This is the side of a 3 t beam trolley that carries the hand-chain drive. Measure from the midpoint between the two wheel axles, y along the beam, z down, in mm.

- Stub axles: 35 spigots at y ±81, z 0, with a 1 mm root radius at the inner face.
- Drive tube: 26 spigot at y 0, z 32.
- Chain guide rods: 10, knurled, at y ±76, z 32.
- Cross bolts: 36, at y ±54, z 161, with 53 sleeves clamped against the plate.
- Bumpers: 6 thick, z −39 to 42, one across each end, finishing at y ±166.
- Hook eye: 45 across, centred at z 231, to stay in full view from the side.

The wheels push up with 14.7 kN, 43.5 inside the inner face, and outwards with 2.45 kN at z 59. Proof is 1.5 times that. We build 1,500 a year, for indoor use.

The wheels try to bend this plate outwards about the cross bolts. I take 20 mm S355, so the lever to its middle is 53.5 mm and the moment is 14.7 x 53.5 + 2.45 x 102 = 1,040 N m. Across the bolt holes 149 mm of width is left, which gives 104 MPa, or 156 in proof.

A flat plate can be laser cut. The axle and tube seats are then bored in one set-up, since they fix the gear centres. The axle bores have a 1 mm chamfer inside to clear the root radius. Bolt holes are 37, with 1 mm of clearance. The rod holes are drilled 9.9 for a press fit.

The ends stop at ±160, so that the bumpers finish at ±166. Inside corners by the ears have an 8 mm radius. A 16 mm deep arc in the lower edge brings it up to z 200, 8.5 mm above the top of the eye.

The part in CadQuery (millimetres):

```python
"""Drive plate, drawn flat: X is the brief's y, Y is its z (down in use), and Z runs from the outer face at 0 to the inner face."""

import cadquery as cq

PLATE_T, CORNER_R = 20, 2
EAR_Y, EAR_Z0, EAR_Z1, EAR_R = 166, -39, 42, 8
SHOULDER_Y, SHOULDER_Z = 137, 126
CREST_Y, CREST_Z = 72, 216
NOTCH_Y, NOTCH_DEPTH = 36, 16
AXLE_Y, SHAFT_Z = 81, 32
BOLT_Y, BOLT_Z = 54, 161
BUMPER_T = 6
BOLT_HOLE = 37
AXLE_D = 35
SPIGOT_D = 26
ROD_Y = 76
ROD_HOLE = 9.9
CHAMFER = 1


def pair(y, z):
    return [(-y, z), (y, z)]


AXLES, BOLTS, RODS = pair(AXLE_Y, 0), pair(BOLT_Y, BOLT_Z), pair(ROD_Y, SHAFT_Z)


def plate_blank(ear_y):
    right = [(ear_y, EAR_Z0), (ear_y, EAR_Z1), (SHOULDER_Y, EAR_Z1), (SHOULDER_Y, SHOULDER_Z),
             (CREST_Y, CREST_Z), (NOTCH_Y, CREST_Z)]
    left = [(-y, z) for y, z in reversed(right)]
    return (
        cq.Workplane("XY")
        .polyline(left + right)
        .threePointArc((0, CREST_Z - NOTCH_DEPTH), (-NOTCH_Y, CREST_Z))
        .close()
        .extrude(PLATE_T)
        .edges("|Z")
        .filter(lambda e: e.Center().y > SHOULDER_Z - 1)
        .fillet(CORNER_R)
        .edges("|Z")
        .filter(lambda e: abs(e.Center().y - EAR_Z1) < 1 and abs(e.Center().x) < SHOULDER_Y + 1)
        .fillet(EAR_R)
    )


def bored_plate(ear_y):
    return (
        plate_blank(ear_y)
        .faces(">Z")
        .workplane(origin=(0, 0, PLATE_T))
        .pushPoints(BOLTS)
        .hole(BOLT_HOLE)
        .pushPoints(AXLES)
        .cskHole(AXLE_D, AXLE_D + 2 * CHAMFER, 90)
    )


result = (
    bored_plate(EAR_Y - BUMPER_T)
    .pushPoints([(0, SHAFT_Z)])
    .hole(SPIGOT_D)
    .pushPoints(RODS)
    .hole(ROD_HOLE)
)
```
